This piece collects filtrate under a vacuum filter and leads it into a flask. 2,000 are needed a year. Heights are measured down from its top sealing face.

- A flat support ring, 41 mm across, lies on the face. Its 3 mm long spigot is 19.2 mm across, growing to 19.6 mm at 180 °C.
- An O-ring in the ring's underside presses on the face between 25.5 and 32.7 mm diameter.
- A clamp fork with straight tines 27.5 mm apart pulls upward with 47 N. Its upper face is 7.5 mm down. The clamp's side walls are 47 mm apart here.
- The lower end pushes into a rubber stopper with an 11 mm bore, up to 30 mm thick. Filtrate must drip from one point at least 30 mm below it.
- Overall height up to 110 mm.
- Full vacuum inside; water, ethanol, 134 °C steam and 180 °C dry heat.

Heat, solvents and a clean bore point to borosilicate glass, shaped on a glass lathe, annealed, and ground only on the top face.

The bore under the face is 20 mm, leaving the hot spigot 0.4 mm in diameter. With its edges rounded, the face is flat from 22 to 37 mm and covers the O-ring's whole track. The clamp acts at 27.5 mm diameter and the O-ring at about 28.5 mm, nearly in line, so the 6 mm flange hardly bends.

Under the flange a 45° cone meets the fork's edges and centres them. The bowl's 2.5 mm wall carries vacuum at 0.1 × 12.5 / 2.5 = 0.5 MPa. Its floor slopes at 35° to drain, and blends into the stem.

The stem is 12 mm, 1 mm over the stopper's bore. About 68 mm of it is straight, which puts the tip 38 mm below the thickest stopper. The 45° slant gathers drops at one point, and its edges are flame-rounded.

CAD program (build123d, mm):

```python
"""Base; z = 0 at the stem's tip, z = 95.5 at the top sealing face."""

from math import radians, sqrt, tan
from build123d import *

FLANGE_D = 39
NECK_BLEND = 1
NECK_H = 1.5  # the fork bears this far under the flange, on a 45 degree neck that centres it and loads both tines alike
STEM_D, STEM_BORE = 12, 7.6  # for a stopper with an 11 mm bore
TIP_SLANT = 45
TIP_GLAZE = 0.5
BOWL_D, BOWL_WALL, BOWL_Z, BOWL_SLOPE = 25, 2.5, 69, 35
BASE_FORK_Z, BASE_H = 88, 95.5  # its top is ground flat
FORK_W = 27.5


def outline(corners):
    """A face through corners (x, y); a third number is the corner's radius."""
    with BuildSketch() as sketch:
        Polygon(*[corner[:2] for corner in corners], align=None)
        for x, y, *radius in corners:
            if radius:
                fillet(sketch.vertices().sort_by_distance((x, y))[0], radius[0])
    return sketch.sketch


def neck(tube_d, fork_z, way):
    """From a flange's back up its cone to the tube, as (r, z, radius); way is +1 if the tube lies above."""
    return [(FORK_W / 2 + NECK_H, fork_z - way * NECK_H, 2 * NECK_BLEND), (tube_d / 2, fork_z + way * (FORK_W - tube_d) / 2, NECK_BLEND)]


def base_profiles(tip, top=BASE_H):
    """Outside and bore as (r, z, radius), upward from the stem's end."""
    bowl, slope = BOWL_D / 2, tan(radians(BOWL_SLOPE))
    room, room_z = bowl - BOWL_WALL, BOWL_Z + 1.5
    outside = [(STEM_D / 2, tip), (STEM_D / 2, BOWL_Z, 2.5), (bowl, BOWL_Z + (bowl - STEM_D / 2) * slope, 12),
               *neck(BOWL_D, BASE_FORK_Z, -1)[::-1], (FLANGE_D / 2, BASE_FORK_Z + NECK_H, 1.5), (FLANGE_D / 2, top, 1)]
    inside = [(STEM_BORE / 2, tip), (STEM_BORE / 2, room_z, 4), (room, room_z + (room - STEM_BORE / 2) * slope, 9.5), (room, top, 1)]
    return outside, inside


tip = -TIP_GLAZE * sqrt(2)  # the flame rounds the point back to z = 0
outside, inside = base_profiles(tip - 1)
slant = Plane((0, -STEM_D / 2, tip)).rotated((TIP_SLANT, 0, 0))
with BuildPart() as base:
    with BuildSketch(Plane.XZ):
        add(outline(outside + inside[::-1]))
    revolve(axis=Axis.Z)
    split(bisect_by=slant, keep=Keep.TOP)
    fillet(base.faces().filter_by(slant).edges(), TIP_GLAZE)

result = base.part
```
